A sprung arm at the robot's left front feels for window frames. Design the one block that limits its swing, seats its spring and carries its switch.

x is positive to the right of the robot's centre, y forward, z up from the glass. The arm pivots at (−345, 172). Its tail lies from z = 44 to 52 and ends at x = −240, with edges at y = 135 and 145 at rest. It swings 10°, the tail moving toward −y.

The spring is 11 across and lies along y at x = −264, z = 48, with its far end at y = 99. It pushes with 15 N at rest and 40 N at full swing. The switch is centred at z = 48 and 6.4 thick; its screws, 2.2 tapping, are at x = −242.25 and −251.75, y = 154.

The aluminium floor's top is at z = 26. It has 4.5 holes at (−207, 104) and (−207, 155), for 3.9 tapping screws from below that reach 9 above it, and a nut 8 across at (−262, 131). Damp place. 400 a year.

Stops, spring and switch must agree to fractions of a millimetre, so one piece carries them all. I print it in ASA, standing on its base.

The rest stop's face is at y = 145, against the tail's edge. The other stop follows from the swing: 172 − 105 sin 10° − 37 cos 10° = 117.3. Both rise to z = 52, the tail's full height.

The spring sits in a pocket of 11.6 diameter, 6 deep, with its floor at y = 99. The post around it rises to z = 56 and is 26 wide, on a base 6 thick. The spring's 40 N acts 16 above that base, a moment of only 0.64 N m.

The switch's pad ends at z = 44.8, half the switch below its centre, and has pilot holes of 1.7. Along the inner edge a rib 16 high gives the two floor screws pilots 13 deep. A hole of 10 in the base clears the nut.

CAD program (CadQuery, mm):

```python
"""Left feeler block."""

import math
import cadquery as cq

FLOOR_Z, FLOOR_T = 22, 4  # the floor's underside and its thickness
FLOOR_TOP = FLOOR_Z + FLOOR_T
WING_CUP = (312, 102)
CUP_SCREWS = [(a * 50, b * 29) for a in (1, -1) for b in (1, -1)]
PIVOT, ARM_Z, ARM_T, SWING = (345, 172), 48, 8, 10
TAIL = (240, 135, 145)  # its end x, its two edges y
FEELER_SPRING = (264, 138, 99)  # x, y on the tail, y on the block
BLOCK_SCREWS, SWITCH_AT = [(207, 104), (207, 155)], (247, 152)
ENDS = (1, -1)


def oblong(x0, x1, y0, y1, z0, z1, r):
    """A block with rounded upright edges."""
    return (
        cq.Workplane("XY", origin=(x0, y0, z0))
        .box(x1 - x0, y1 - y0, z1 - z0, centered=False)
        .edges("|Z")
        .fillet(r)
    )


def holes(d, z0, z1, points):
    """Cutter for round upright holes from z0 to z1."""
    return cq.Workplane("XY", origin=(0, 0, z0)).pushPoints(points).circle(d / 2).extrude(z1 - z0)


def switch_screws():
    return [(SWITCH_AT[0] + s * 4.75, SWITCH_AT[1] + 2) for s in ENDS]


def make_right_feeler_block():
    """Both stops, the spring's seat and the switch's pad; a frame at the side swings the feeler inward"""
    swing = math.radians(SWING)
    stop = PIVOT[1] - (PIVOT[0] - TAIL[0]) * math.sin(swing) + (TAIL[1] - PIVOT[1]) * math.cos(swing)
    x, _, seat = FEELER_SPRING
    spring_hole = cq.Workplane("XZ", origin=(x, seat, ARM_Z)).circle(11.6 / 2).extrude(-7)
    return (
        oblong(199, 276, seat - 3, 163, FLOOR_TOP, FLOOR_TOP + 6, 3)
        .union(oblong(199, 215, seat - 3, 163, FLOOR_TOP, FLOOR_TOP + 16, 3))
        .union(oblong(x - 14, x + 12, seat - 3, seat + 6, FLOOR_TOP, ARM_Z + 8, 3))
        .union(oblong(262, 276, TAIL[2], TAIL[2] + 12, FLOOR_TOP, ARM_Z + ARM_T / 2, 3))
        .union(oblong(240, 254, seat - 3, stop, FLOOR_TOP, ARM_Z + ARM_T / 2, 3))
        .union(oblong(212, 258, TAIL[2] + 2, 163, FLOOR_TOP, ARM_Z - 3.2, 3))
        .cut(spring_hole)
        .cut(holes(10, FLOOR_TOP, FLOOR_TOP + 6, [(WING_CUP[0] + u, WING_CUP[1] + v) for u, v in CUP_SCREWS if u < 0 < v]))  # clears the nut on the floor
        .cut(holes(3.2, FLOOR_TOP, FLOOR_TOP + 13, BLOCK_SCREWS))
        .cut(holes(1.7, ARM_Z - 12, ARM_Z, switch_screws()))
    )


result = make_right_feeler_block().mirror("YZ")
```
